- Carries one side of a welding positioner's tilting head, and brings in the tilt torque.
- Datum: the outer face of the head's side wall, and the tilt axis.
- Wall: a Ø65 mm seat, 4 mm deep. Through its floor go five Ø11 holes and one for a 12 mm dowel, 60° apart on Ø44, the dowel uppermost. Wall and backing behind the seat are 16 mm thick.
- Bearing: inner ring of 55 mm bore, from 32.8 to 88.4 mm.
- Planet carrier: its flat face lies at 89 mm. It has four holes for 10 mm dowels on Ø36, at 45° to the vertical, and a central M8 hole.
- Loads: 2.4 kN of weight at the bearing; torque 740 N m in use, 1,130 N m when the crank is forced at a stop.
- Slow hand movement; dust.
- 300 a year.

A Ø55 journal is fixed by the bearing, and torsion in it is mild: 1,130 N m/32,700 mm³ = 35 MPa. The joints at both ends are what need good steel, so it's turned from 42CrMo4 bar, bought quenched and tempered.

At the wall, a Ø65 collar centres in the seat and also gives the bearing ring its shoulder at 32.8 mm. Five M10 threads, 22 mm deep, suit 12.9-grade screws. They hold 5 × 45 kN × 0.15 × 22 mm = 742 N m by friction. The dowel takes the remaining 388 N m at the stop, at 156 MPa in shear.

At the outer end four pressed dowels carry the torque, each 1,130/(4 × 0.018) = 15.7 kN, and the M8 screw only clamps. All dowel holes are 1.5 mm deeper than their pins.

CAD program (FreeCAD, mm):

```python
"""Gear trunnion."""

import math
import FreeCAD as App
import Part
from FreeCAD import Vector

PITCH = {3: 0.5, 4: 0.7, 5: 0.8, 6: 1, 8: 1.25, 10: 1.5, 16: 2}
TAP_DRILL = {3: 2.5, 4: 3.3, 5: 4.2, 6: 5, 8: 6.8, 10: 8.5, 16: 14}
LEAD_IN = 0.5
SLIP = 0.02  # off a shaft that slides into its bore
PRESS = 0.03  # off a reamed hole that grips its pin
PIN_ROOM = 1.5  # under a pressed pin
TUBE = 80
TRACK = 760
FRAME_SIDE = (TRACK + TUBE) / 2
BLOCK = {"bore": 55, "short": 22.2}
STAGE_GAP = 0.5
CARRIER_T = 8
CARRIER_SKIRT_T = 1.5
CARRIER_RECESS = CARRIER_SKIRT_T + 2 * STAGE_GAP
CARRIER_DOWEL_D, CARRIER_DOWEL_L, CARRIER_CIRCLE, CARRIER_DOWELS, CARRIER_TAP = 10, 30, 36, 4, 16  # ISO 8734
PLANET_X = FRAME_SIDE + CARRIER_RECESS  # the inner faces of sun, planets and ring gear
HOUSING_X = 325
COLLAR_D, COLLAR_L = 65, TRACK / 2 - BLOCK["short"] - HOUSING_X
SEAT_DEEP, SEAT_PLAY, TRUNNION_CIRCLE, TRUNNION_SCREWS, TRUNNION_TAP = 4, 0.06, 44, 5, 22
DOWEL_D = 12
DOWEL_DEEP = 24
GEAR_JOURNAL_END = PLANET_X - STAGE_GAP - CARRIER_T - HOUSING_X
UP = Vector(0, 0, 1)
DOWN = Vector(0, 0, -1)


def polar(r, angle):
    return r * math.cos(math.radians(angle)), r * math.sin(math.radians(angle))


def round_of(diameter, count, start=0):
    return [polar(diameter / 2, start + 360 * k / count) for k in range(count)]


def point_of(d):
    """Length of a 118 degree drill point."""
    return d / 2 / math.tan(math.radians(59))


def pilot_depth(d, depth):
    return depth + 2 * PITCH[d]


def blind_hole(d, depth, at, into):
    hole = Part.makeCylinder(d / 2, depth, at, into)
    return hole.fuse(Part.makeCone(d / 2, 0, point_of(d), at + into * depth, into))


def tapped_hole(d, depth, at, into):
    thread = Part.makeCylinder(d / 2, depth, at, into)
    return thread.fuse(blind_hole(TAP_DRILL[d], pilot_depth(d, depth), at, into))


def turned(outline):
    """Revolves an outline of (radius, z) about Z."""
    points = [Vector(r, 0, z) for r, z in outline]
    section = Part.Face(Part.makePolygon(points + points[:1]))
    return section.revolve(Vector(0, 0, 0), UP, 360)


DOWEL_HOLE, *TRUNNION_HOLES = round_of(TRUNNION_CIRCLE, TRUNNION_SCREWS + 1)  # x points up


def trunnion_outline(steps):
    """(radius, z) from the inner end outward; z = 0 is the wall's outer face. steps: (diameter, end)."""
    r, c = (COLLAR_D - SEAT_PLAY) / 2, 2 * LEAD_IN
    outline, start = [(0, -SEAT_DEEP), (r - LEAD_IN, -SEAT_DEEP)], LEAD_IN - SEAT_DEEP
    for d, end in [(2 * r, COLLAR_L), *steps]:
        outline += [(d / 2, start), (d / 2, end - c), (d / 2 - c, end)]
        start = end
    return outline + [(0, start)]


JOURNAL_D = BLOCK["bore"] - SLIP
GEAR_STEPS = [(JOURNAL_D, GEAR_JOURNAL_END)]
DOWEL_SEAT = DOWEL_D - PRESS
CARRIER_HOLES = round_of(CARRIER_CIRCLE, CARRIER_DOWELS, 180 / CARRIER_DOWELS)
CARRIER_DOWEL_SEAT = CARRIER_DOWEL_D - PRESS
CARRIER_DOWEL_DEEP = CARRIER_DOWEL_L - CARRIER_T + STAGE_GAP


def trunnion_blank(steps):
    blank = turned(trunnion_outline(steps))
    for p in TRUNNION_HOLES:
        blank = blank.cut(tapped_hole(10, TRUNNION_TAP, Vector(*p, -SEAT_DEEP), UP))
    return blank.cut(blind_hole(DOWEL_SEAT, DOWEL_DEEP + PIN_ROOM, Vector(*DOWEL_HOLE, -SEAT_DEEP), UP))


trunnion = trunnion_blank(GEAR_STEPS)
trunnion = trunnion.cut(tapped_hole(8, CARRIER_TAP, Vector(0, 0, GEAR_JOURNAL_END), DOWN))
for p in CARRIER_HOLES:
    trunnion = trunnion.cut(
        blind_hole(CARRIER_DOWEL_SEAT, CARRIER_DOWEL_DEEP + PIN_ROOM, Vector(*p, GEAR_JOURNAL_END), DOWN))

result = trunnion.removeSplitter()
Part.show(result)
```
